On our generator set, two rods pull a clamp down on the starter battery, and you are designing that clamp. The battery's lid is 186 x 128, with a 2 mm radius along its edge. Take the lid's centre as datum; front is the side away from the terminals.

The M6 rods stand 102 to the left and right, just past the battery's ends. They cross the lid's level 37 in front of the centre and lean 19 degrees forward as they rise. Their thread runs from 8 below the lid to 25 above it. Each nut is run up to about 400 N.

The cell plugs begin 7 in front of the centre, and the live posts stand 43 behind it: keep metal away from both. Vents open in the battery's front side, 10 below the lid and up to 20 left and right of the middle: leave them free. The clamp must not slide off when the set is rolled over rough joints. Battery acid and damp air are to be expected. 3,000 a year, one per set.

Because the rods lean, a flat bar on the lid would put their nuts on a slope. This bar is a channel whose web is tilted 19 degrees, square to the rods, so the nuts seat flat.

It is 2 mm DC01, laser-cut, folded twice and coated with epoxy powder, about 0.08 thick, against acid and damp. Zinc plating would keep off the damp, but battery acid dissolves it. The coat narrows the 6.6 mm holes to about 6.4, which still pass the M6 rods. A plain M6 washer goes under each nut, so that tightening doesn't scrape the coat off; the rods have thread enough for it. The front flange hooks over the lid's edge and reaches 8 mm down the battery's side, 2 short of the vents. The rods pull backward as well as down, 2 x 400 N x sin 19° = 260 N, and this flange passes that on to the battery instead of letting the bar slide. The rear flange stands on the lid and props up the high side of the web. Both also stiffen the bar between the rods.

The bar is 226 long, with 6.6 mm holes at 102 from its middle. The web is 39 wide. The rear flange ends about 25 in front of the lid's centre, clear of the cell plugs and far from the posts.

The model, in build123d:

```python
"""Battery bar. A channel whose web stands square to the rods: one flange hooks over the battery's edge, the other stands on its lid.

The origin is the middle of the battery's underside, 178 below the lid's centre; y points back, toward the terminals.
The rods rise from ROD_HOOK (y, z), where they hook into the battery's tray."""

from math import acos, cos, radians, sin, tan
from build123d import *

BATTERY = (186, 128, 178)
ROD_X = 102
ROD_LEAN = 19
ROD_HOOK = (20, 12)
BAR_T = 2  # bare steel; the epoxy powder coat adds about 0.08 to each face
X, Y, Z = Vector(1, 0, 0), Vector(0, 1, 0), Vector(0, 0, 1)
ADD = Mode.ADD
CUT = Mode.SUBTRACT


def polar(r, angle, about=(0, 0)):
    return about[0] + r * cos(radians(angle)), about[1] + r * sin(radians(angle))


def disc(d, about=(0, 0), bore=0):
    circle = lambda size: Wire.make_circle(size / 2, Plane(origin=about))
    return Face(circle(d), [circle(bore)] if bore else [])


def discs(d, centres, bore=0):
    return [disc(d, centre, bore) for centre in centres]


def joined(arcs):
    """The face inside a chain of arcs (start, middle, end) and points, with straight lines between them."""
    edges = []
    for arc, following in zip(arcs, arcs[1:] + arcs[:1]):
        if len(arc) > 1:
            edges.append(Edge.make_three_point_arc(*arc) if len(arc) == 3 else Edge.make_line(*arc))
        if (Vector(arc[-1]) - Vector(following[0])).length > 1e-6:
            edges.append(Edge.make_line(arc[-1], following[0]))
    face = Face(Wire(edges))
    return face if face.normal_at().Z > 0 else -face


def corner_arc(before, corner, after, r):
    a, b = (before - corner).normalized(), (after - corner).normalized()
    half = acos(a.dot(b)) / 2
    return corner + a * (r / tan(half)), corner + (a + b).normalized() * (r / sin(half) - r), corner + b * (r / tan(half))


def corner_cut(before, corner, after, size):
    if size > 0:
        return corner_arc(before, corner, after, size)
    return [corner - (p - corner).normalized() * size for p in (before, after)] if size else [corner]


def corner_cuts(points):
    p = [Vector(q[0], q[1]) for q in points]
    return [corner_cut(p[k - 1], p[k], p[(k + 1) % len(p)], sum(q[2:])) for k, q in enumerate(points)]


def outline(*points):
    """A polygon; a third number rounds that corner, or chamfers it if negative."""
    return joined(corner_cuts(points))


def folded(points, t, r=None):
    """The section of a bent sheet: points run along one face, and the metal lies to their left."""
    r, p = r or t, [Vector(q) for q in points]
    ways = [(b - a).normalized() for a, b in zip(p, p[1:])]
    near, far = [], []
    for k, q in enumerate(p):
        a, b = ways[max(k - 1, 0)], ways[min(k, len(ways) - 1)]
        shifted = q + Z.cross(a + b) * (t / (1 + a.dot(b)))
        radii = (0, 0) if k in (0, len(p) - 1) else (r + t, r) if a.cross(b).Z > 0 else (r, r + t)
        near.append((q.X, q.Y, radii[0]))
        far.append((shifted.X, shifted.Y, radii[1]))
    return outline(*near, *far[::-1])


def pad(plane, faces, start, end, mode=ADD):
    faces = faces if isinstance(faces, list) else [faces]
    add([Solid.extrude(plane.offset(start) * face, plane.z_dir * (end - start)) for face in faces], mode=mode)


def along_x(faces, start, end, mode=ADD):
    """Extrudes a sketch in (y, z)."""
    pad(Plane.YZ, faces, start, end, mode)


def facing(origin, normal, x_dir=None):
    normal = Vector(normal)
    return Plane(origin=origin, z_dir=normal, x_dir=x_dir or (Y if abs(normal.X) > 0.5 else X))


ROD_PLANE = facing((0, *ROD_HOOK), (0, *polar(1, 90 + ROD_LEAN)))
LID_EDGE = 2
BAR_SEAT = ROD_PLANE.to_local_coords(Vector(0, LID_EDGE - BATTERY[1] / 2, BATTERY[2] - LID_EDGE)).Z + LID_EDGE + BAR_T  # of the nuts, along the rods

front, top = -BATTERY[1] / 2 - BAR_T, BATTERY[2]
seat = polar(BAR_SEAT, 90 + ROD_LEAN, ROD_HOOK)
knee, ridge = (front, seat[1] - (seat[0] - front) * tan(radians(ROD_LEAN))), polar(12, ROD_LEAN, seat)
foot = polar((ridge[1] - top) / cos(radians(ROD_LEAN)) - BAR_T * tan(radians(ROD_LEAN)), ROD_LEAN - 90, ridge)
with BuildPart() as bar:
    along_x(folded([foot, ridge, knee, (front, top - 8)], BAR_T), -ROD_X - 11, ROD_X + 11)
    pad(ROD_PLANE, discs(6.6, [(-ROD_X, 0), (ROD_X, 0)]), BAR_SEAT - BAR_T, BAR_SEAT, CUT)

result = bar.part
```
